A gripper jaw that a piston rod swings from both sides of its head. Measure from the hinge axis: Y along it, Z up the jaw, X toward the rod, in mm.
- Hinge pin 7.47, in a slot 14.5 wide whose floor is 13.5 below. Swing: 8° inward, 15° outward.
- The rod's head is 7 thick in Y, up to 10 wide in X, and centred. From 10 below the rollers' axis down, the rod is round, 10 in diameter. A 5.96 roller, 3.4 long, stands on each side of it, centred 5.4 from mid-plane. Both move straight along X 16, from Z -2.25 to 4.25.
- Between the rod and the far side, nothing may reach beyond X 22, where the opposite jaw's full width begins. Its tongue, 3.2 thick, runs on in the middle plane, through a slit in the rod's head, to X 11.
- Customers' fingers: two M6 along X and two M4 along Y, at Z 23 and 45, the M4 6 behind the gripping face; tip at Z 52.
- At 8 bar each roller pushes with up to 203 N, and the finger resists with 150 N at Z 45.
- The rod must not be twisted.
- 1,000 a year, greased.

Two equal prongs, one on each side of the rod, keep the push in the middle plane and the rod free of twist. The heel is milled out to a gap of 7.4 mm, which leaves 0.2 mm on each side of the head and prongs 3.5 mm thick.

Each prong is forked 6 mm wide for its roller. Both forks are ground in one pass, so the rollers share the load. The flanks end in a 6.6 mm relief, about 1 mm before the track. The prongs are 20 mm long: the roller's edge reaches 19.5 mm at full swing, and the prong's own corner sweeps to 21.4 mm, inside the 22 mm limit.

Rolling contact wants a hard surface, so the jaw is 42CrMo4, milled and then hardened. Bending is slight: even on the lower, thinner arm, 203 N x 4.4 mm / 14.6 mm³ is about 60 MPa beside the relief.

The bar above is 13 x 14.42 mm, which fits the slot with 0.08 mm of play and gives the M6 screws thread right through.

The part in build123d (millimetres):

```python
"""Clevis jaw. The right jaw: its heel is cut out to two prongs."""

from build123d import *

EDGE = 0.3  # broken edges
LEAD = 0.5  # lead-in of the pivot bore and the forks
SINK = 0.15  # countersink of a tapped hole, beyond the thread
M4 = (4, 0.7, 3.3)
M6 = (6, 1, 5)
SLOT_W = 14.5
PIVOT_D = 7.5
HEAD_W = 7
JAW_W, JAW_L, JAW_TAIL, JAW_PLAY = 13, 52, 8, 0.08  # the coat on the slot's walls takes 0.03 of the play
FINGER_ZS, SIDE_HOLE_X = (23, 45), 0.5  # tapped holes for the user's fingers
HEEL_TOP, HEEL_ROOT, HEEL_BLEND, HEEL_R = 9, 8, 2, 0.5
PRONG_L = 20
PRONG_GAP = 0.2
FORK_W, FORK_ROOT, FORK_RELIEF_D = 6, 13.5, 6.6  # the ground flanks run out into a drilled relief, 1 short of the roller's track
JAW_T = SLOT_W - JAW_PLAY
PRONG_Y = HEAD_W / 2 + PRONG_GAP
HEEL_END = HEEL_TOP + 2 * HEEL_BLEND
ON_BASE = (Align.CENTER, Align.CENTER, Align.MIN)


def mouth(at, outward):
    """The place of a hole that goes in against the outward direction."""
    return Plane(origin=at, z_dir=outward).location


def jaw_blank():
    """What both jaws have alike."""
    with BuildPart() as jaw:
        # the bar
        with Locations((0, 0, -JAW_TAIL)):
            Box(JAW_W, JAW_T, JAW_TAIL + JAW_L, align=ON_BASE)
        chamfer(jaw.faces().sort_by(Axis.Z)[-1].edges() + jaw.edges().filter_by(Axis.Z), EDGE)

        # the heel, blended into the bar
        with BuildSketch(Plane.XZ) as heel:
            Polygon((0, -JAW_TAIL), (PRONG_L, -JAW_TAIL), (PRONG_L, HEEL_TOP), (JAW_W / 2, HEEL_TOP),
                    (JAW_W / 2, HEEL_END), (0, HEEL_END), align=None)
            fillet(heel.vertices().sort_by_distance((JAW_W / 2, HEEL_TOP, 0))[0], HEEL_BLEND)
        extrude(amount=JAW_T / 2, both=True)

        # the fork for the rollers, with its relief and lead-in
        with BuildSketch(Plane.XZ):
            with Locations((FORK_ROOT, 0)):
                Circle(FORK_RELIEF_D / 2)
                Rectangle(PRONG_L, FORK_W, align=(Align.MIN, Align.CENTER))
            Polygon((PRONG_L - LEAD, -FORK_W / 2), (PRONG_L, -FORK_W / 2 - LEAD), (PRONG_L, FORK_W / 2 + LEAD), (PRONG_L - LEAD, FORK_W / 2), align=None)
        extrude(amount=JAW_T, both=True, mode=Mode.SUBTRACT)

        # pivot bore, and the tapped holes for fingers, both ways
        for side in (-1, 1):
            with Locations(mouth((0, side * JAW_T / 2, 0), (0, side, 0))):
                CounterSinkHole(PIVOT_D / 2, PIVOT_D / 2 + LEAD, JAW_T, 90)
            with Locations(*[mouth((side * JAW_W / 2, 0, z), (side, 0, 0)) for z in FINGER_ZS]):
                CounterSinkHole(M6[0] / 2, M6[0] / 2 + SINK, JAW_W, 90)
            with Locations(*[mouth((SIDE_HOLE_X, side * JAW_T / 2, z), (0, side, 0)) for z in FINGER_ZS]):
                CounterSinkHole(M4[0] / 2, M4[0] / 2 + SINK, JAW_T, 90)
    return jaw.part


blank = jaw_blank()
with BuildPart() as jaw:
    add(blank)
    with BuildSketch(Plane.XY):
        with Locations((HEEL_ROOT, 0)):
            RectangleRounded(PRONG_L, 2 * PRONG_Y, HEEL_R, align=(Align.MIN, Align.CENTER))
    extrude(amount=HEEL_END, both=True, mode=Mode.SUBTRACT)

result = jaw.part
```
